Design the larger control arm supplied with a micro servo. Depths are from the end face of the servo's shaft.

- Shaft: 25-tooth spline, 5.9 mm over the tips and 5.4 mm at the roots at its foot, 3 mm long, tapering 0.6° a side toward its end. Pushed on by thumb, without play.
- The servo's case lies 3.2 mm below the end face and must not be touched.
- Retained by a 2.6 mm screw with a 4.8 mm head, driven into the shaft.
- Pushrods of 1 mm wire hook in at a choice of radii between 6 and 12 mm.
- The user can set an arm to any direction within steps of 3° by refitting, and may cut away what is not used.
- Torque up to 0.157 N·m, both ways.
- Outdoors. 100,000 a year.

The 3° steps decide the number of arms. One arm on 25 teeth moves in steps of 14.4°. Six arms, 60° apart, divide each step by six, to 2.4°. Unused arms are cut off, which PA6 allows without cracking. It is injection moulded.

The arms are 1.6 mm thick, reach to 13 mm and taper outward. Each has 1.2 mm holes at 6.8, 9.05 and 11.3 mm. At the outermost hole full torque gives 14 N, and about 12 MPa of bending beside the hub.

The hub is 8.4 mm across. Its socket tapers like the shaft and is 0.01 mm tight on each side, so it seats without play. It is 2.9 mm deep, which keeps the hub 0.3 mm off the case. The screw clamps a 0.8 mm web, and its head sits in a 5.2 mm recess.

CAD program (CadQuery, mm):

```python
"""Six-arm horn, lying on its outer face with the socket up. The end face of the servo's shaft comes to z = 1.9, and depths from it run toward +z."""

from math import cos, hypot, radians, sin, tan
import cadquery as cq

DRAFT = 0.6
SPLINE_TEETH = 25
SPLINE_D = 5.9
SPLINE_ROOT_D = 5.4
SPLINE_L = 3
HUB_D, HUB_H, ARM_T, HORN_WEB = 8.4, 4.8, 1.6, 0.8
SOCKET_L, HORN_HOLE, HEAD_RECESS = 2.9, 2.7, 5.2
SOCKET_GRIP = 0.01  # a side: the socket tapers like the 25-tooth spline and is pushed home by thumb
LINK_HOLE, LINK_PITCH, LINK_FIRST = 1.2, 2.25, 6.8
SIX_ARM_R, SIX_ARM_ROOT, SIX_ARM_TIP = 13, 6.6, 3.6
SLOPE = tan(radians(DRAFT))


def spline(play=0):
    pitch = 360 / SPLINE_TEETH
    tooth = [(-0.4, SPLINE_ROOT_D), (-0.12, SPLINE_D), (0.12, SPLINE_D), (0.4, SPLINE_ROOT_D)]
    return [((d / 2 + play) * sin(radians((k + f) * pitch)), (d / 2 + play) * cos(radians((k + f) * pitch)))
            for k in range(SPLINE_TEETH, 0, -1) for f, d in reversed(tooth)]


def cone(r1, r2, height, z):
    return cq.Workplane(obj=cq.Solid.makeCone(r1, r2, height, pnt=cq.Vector(0, 0, z)))


arms = 6
reach = SIX_ARM_R
root = SIX_ARM_ROOT
tip = SIX_ARM_TIP
holes = 3

arm = (
    cq.Workplane("XY")
    .polyline([(0, -root / 2), (reach, -tip / 2 + 0.2), (reach, tip / 2 - 0.2), (0, root / 2)])
    .close()
    .extrude(ARM_T)
    .faces(">X").edges("|Z").fillet(tip / 2 - 0.2)
)
star = arm
for k in range(1, arms):
    star = star.union(arm.rotate((0, 0, 0), (0, 0, 1), k * 360 / arms))
star = (
    star.edges("|Z")
    .filter(lambda e: hypot(e.Center().x, e.Center().y) < HUB_D / 2 + 2)
    .fillet(0.6)
)
star = star.faces(">Z").edges().fillet(0.3)

star = star.union(cone(HUB_D / 2, HUB_D / 2 - 0.1, HUB_H - ARM_T, ARM_T))
star = star.edges(">Z").fillet(0.3)

floor = -SPLINE_L * SLOPE - SOCKET_GRIP
socket = (
    cq.Workplane("XY", origin=(0, 0, HUB_H - SOCKET_L))
    .polyline(spline(floor)).close()
    .workplane(offset=SOCKET_L)
    .polyline(spline(floor + SOCKET_L * SLOPE)).close()
    .loft(ruled=True)
)
star = star.cut(socket)
star = star.cut(cone(SPLINE_ROOT_D / 2 - 0.05, SPLINE_D / 2 + 0.1, 0.35, HUB_H - 0.35))
star = star.cut(cq.Workplane("XY").circle(HORN_HOLE / 2).extrude(HUB_H))
star = star.cut(cq.Workplane("XY").circle(HEAD_RECESS / 2).extrude(HUB_H - SOCKET_L - HORN_WEB))
for k in range(holes):
    star = star.cut(
        cq.Workplane("XY")
        .polarArray(LINK_FIRST + k * LINK_PITCH, 0, 360, arms)
        .circle(LINK_HOLE / 2)
        .extrude(ARM_T)
    )

result = star
```
